- The front end of a drone's pod: it holds a forward camera, joins two thin skins and carries the front of a removable lower cover.
- Datum: the camera's axis at the pod's front flat; x aft, z up.
- Camera: window 30 x 27 mm lying on the flat; body 20 x 18 mm, 24 mm deep behind it. It must stay upright.
- Pod surface: flat 36 mm wide from z = -17 to 15, growing to about 127 mm wide and z = 88 at x = 78.
- Skins: 1.35 mm thick, lower edge at z = 15, meeting on top in the centre plane.
- Cover: edge from (0, -17) up to (30, 15), then level aft. Two screws at x = 70, z = 5; its bosses end 55 mm from the centre plane.
- About 5 N per screw; rain, and knocks in handling.
- A deck starts at x = 112.
- 150 a year.

Three neighbours meet here, so one sintered PA12 piece serves them all. Up to the skins' edge its surface is the pod's own outside. Above that it steps in by the skin and a 0.12 mm bond line, and runs back to x = 78 as a former about 1.2 mm thick. The skins' top seam is thus backed where the nose takes knocks.

The front is solid for 7 mm. A square-sided hole of 20.3 x 18.3 mm there keeps the camera upright and gives its body a bond 7 mm deep. The exposed wall is 2.65 mm.

For the cover, two tabs 7 mm thick hang from ledges under the former, with their outer faces at 55 mm. Their 2.3 mm pilots take 2.9 mm tapping screws, enough for 5 N. Paint finishes the exposed cap.

The part in CadQuery (millimetres):

```python
"""Nose. The cap round the forward camera. It runs on under the skins as a former that backs their seam and carries the cover. x starts at the front flat; the camera's axis lies at z = 291, so heights here are 291 more than in the brief."""

import math
import cadquery as cq

SIDES = (-1, 1)  # left, right
BOND = 0.3  # play of a bonded or sliding seat in printed and cut pieces, on the diameter
GLUE = 0.12
END_PLAY = 0.2
DRAFT = 1.5  # pod and booms fall away so much from their seam
FAR = 3000
ALL = (-FAR, FAR)
POD_SKIN, POD_WALL = 1.35, 1.3  # formed; sintered
POD = [(0, 18, 274, 306, 4, 3.6, 292, 0), (7, 29, 262, 321, 3.2, 2.8, 294, 0), (20, 40, 247, 337, 3.1, 2.5, 295, 0),
       (48, 54, 230, 361, 3.3, 2.7, 296, 0), (92, 67, 218, 386, 4.3, 3.2, 296, 0), (150, 76, 208, 405, 7, 3.9, 296, 0),
       (205, 79, 198, 415, 10.5, 4.4, 296, 0), (232, 80, 196, 418, 11, 4.6, 296, 0), (440, 80, 196, 402, 9, 4.6, 296, 0),
       (706, 80, 196, 372, 4.8, 4.6, 296, 0), (754, 78, 196, 366, 4, 4.1, 292, 0), (830, 74, 202, 356, 3.3, 3.4, 287, 0),
       (900, 66, 211, 346, 2.9, 2.9, 284, 0), (972, 53, 224, 334, 2.4, 2.4, 281, 0), (1040, 35, 242, 311, 2, 2.1, 279, 0),
       (1075, 25.5, 252.5, 303.5, 2, 2, 278, 0), (1095, 21, 257, 299, 2, 2, 278, 0)]
BIG_PILOT = 2.3
NOSE_X = 78
POD_TRIM_R = 7.5
COVER_FRONT_X, COVER_X, COVER_Z = 30, 206, 306
COVER_SCREW_X, COVER_SCREW_Z = (70, 195), 296
NOSE_CAMERA_Z = 291
NOSE_CAMERA_SIZE = (20, 18, 24)


def along(pair, share):
    return pair[0] + (pair[1] - pair[0]) * share


def smooth(rows, count, shape=(1, 2, 3)):
    """Rows at even steps, on curves that pass through the given ones and never overshoot them."""
    steps = [math.hypot(b[0] - a[0], max(abs(b[i] - a[i]) for i in shape)) for a, b in zip(rows, rows[1:])]
    rates = [[(v - u) / h for u, v in zip(a, b)] for a, b, h in zip(rows, rows[1:], steps)]
    slopes = [rates[0], *([2 * p * q / (p + q) if p * q > 0 else 0 for p, q in zip(a, b)] for a, b in zip(rates, rates[1:])), rates[-1]]
    out = []
    for i in range(count):
        s, k = i * sum(steps) / (count - 1), 0
        while k < len(steps) - 1 and s > steps[k]:
            s, k = s - steps[k], k + 1
        t, h = s / steps[k], steps[k]
        out.append(tuple((1 + 2 * t) * (1 - t) ** 2 * a + t * (1 - t) ** 2 * h * p + t * t * (3 - 2 * t) * b + t * t * (t - 1) * h * q
                         for a, b, p, q in zip(rows[k], rows[k + 1], slopes[k], slopes[k + 1])))
    return out


def rim(row, up, t):
    """A point of a row's outline, from the widest line (t = 0) to the seam above or below (t = 1). Fullness 2 is an ellipse, 5 nearly square."""
    x, half, bottom, top, above, below, mid, _ = row
    high, power = (top - mid, above) if up > 0 else (mid - bottom, below)
    angle = t * math.pi / 2 + 0.1 * math.sin(2 * math.pi * t)
    out, rise = abs(math.cos(angle)), abs(math.sin(angle))
    out, rise = (v * (out ** power + rise ** power) ** (-1 / power) for v in (out, rise))
    return cq.Vector(x, half * out, mid + up * (high - half * out * math.tan(math.radians(DRAFT))) * rise)


def section(before, row, after, wall):
    """A row's outline across x, set in by a wall that is measured square to the surface."""
    spans, step, edges = 9, 0.001, []

    def spot(up, t):
        way = (rim(row, up, min(t + step, 1)) - rim(row, up, max(t - step, 0))).normalized()
        outward, lengthwise = cq.Vector(0, up * way.z, -up * way.y), rim(after, up, t) - rim(before, up, t)
        return rim(row, up, t) - outward * (wall * math.hypot(1, lengthwise.dot(outward) / lengthwise.x))

    for up in (1, -1):
        points = [spot(up, k / spans) for k in range(spans + 1)]
        ways = [cq.Vector(0, 0, up * (points[1] - points[0]).Length), (spot(up, 0.99) - spot(up, 0.98)) * (100 / spans)]
        points[0] = cq.Vector(row[0], (spot(1, 0).y + spot(-1, 0).y) / 2, row[6])
        points[-1] = cq.Vector(row[0], 0, points[-1].z)
        edges += [cq.Edge.makeSpline([mirrored(p, s) for p in points], [mirrored(w, s) for w in ways],
                                     parameters=[float(k) for k in range(spans + 1)], scale=False) for s in SIDES]
    return cq.Wire.assembleEdges(edges)


def mirrored(v, side):
    return cq.Vector(v.x, side * v.y, v.z)


stations = smooth(POD, round((POD[-1][0] - POD[0][0]) / 16))


def hull(span, wall=0):
    """A smooth solid along x through those rows that reach over the span; with a wall, the room inside it."""

    def near(k):
        return stations[min(max(k, 0), len(stations) - 1)]

    return cq.Solid.makeLoft([section(near(k - 1), row, near(k + 1), wall) for k, row in enumerate(stations)
                              if near(k + 3)[0] > span[0] and near(k - 3)[0] < span[1] and min(row[1], (row[3] - row[2]) / 2) > 3 * wall])


def slab(span, wall=0):
    """The same, cut square at both ends."""
    return cq.Workplane(obj=hull(span, wall)).intersect(block(span, ALL, ALL))


def pod_side(x, z):
    """Half width of the pod at that place."""
    k = next(i for i, row in enumerate(stations) if row[0] > x)
    before, after = stations[k - 1], stations[k]
    share = (x - before[0]) / (after[0] - before[0])
    _, half, bottom, top, above, below, mid, _ = [along(pair, share) for pair in zip(before, after)]
    high, power = (top - mid, above) if z > mid else (mid - bottom, below)
    return half * (1 - (abs(z - mid) / (high - half * math.tan(math.radians(DRAFT)))) ** power) ** (1 / power)


def block(x, y, z):
    """A box between three pairs of limits."""
    return (cq.Workplane("XY")
            .box(*(abs(b - a) for a, b in (x, y, z)), centered=False)
            .translate((min(x), min(y), min(z))))


def about(middle, half):
    return middle - half, middle + half


def cover_outline():
    """The cover's outline in x and z with round corners, drawn out along y."""
    return (cq.Workplane("XZ", origin=(0, 200, 0))
            .polyline([(COVER_FRONT_X, COVER_Z), (COVER_X, COVER_Z), (COVER_X, 170), (-20, 170), (-20, COVER_Z - 54)])
            .close()
            .extrude(400)
            .edges("|Y")
            .fillet(POD_TRIM_R))


def camera_body(grow=0):
    width, height, depth = NOSE_CAMERA_SIZE
    return (block((-grow, depth), about(0, width / 2 + grow), about(0, height / 2 + grow))
            .edges("|X")
            .fillet(3 + grow))


span = (-1, NOSE_X)
screw_x = COVER_SCREW_X[0]

# A room less the ledges that stand in it.
room = slab((7, NOSE_X + 1), POD_SKIN + POD_WALL)
for s in SIDES:
    room = room.cut(block(about(screw_x, 6), (s * (pod_side(screw_x, COVER_Z) - 12), s * FAR), (COVER_Z - 1, COVER_Z + 7)))

nose = (slab(span)
        .intersect(block(ALL, ALL, (0, COVER_Z - END_PLAY)))
        .union(slab(span, POD_SKIN + GLUE))
        .cut(room)
        .cut(cover_outline())
        .cut(block((COVER_FRONT_X, FAR), ALL, (0, COVER_Z))))

# The tabs that carry the nose cover, and their pilot holes.
y = round(pod_side(screw_x, COVER_SCREW_Z))
for s in SIDES:
    nose = nose.union(block((screw_x - 5, screw_x + 5), (s * (y - 13), s * (y - 6)), (COVER_SCREW_Z - 6, COVER_Z + 4)))
for s in SIDES:
    pilot = (cq.Workplane("XZ", origin=(screw_x, s * (y - 5), COVER_SCREW_Z))
             .circle(BIG_PILOT / 2)
             .extrude(s * 10))
    nose = nose.cut(pilot)

result = nose.cut(camera_body(BOND / 2).translate((0, 0, NOSE_CAMERA_Z)))
```
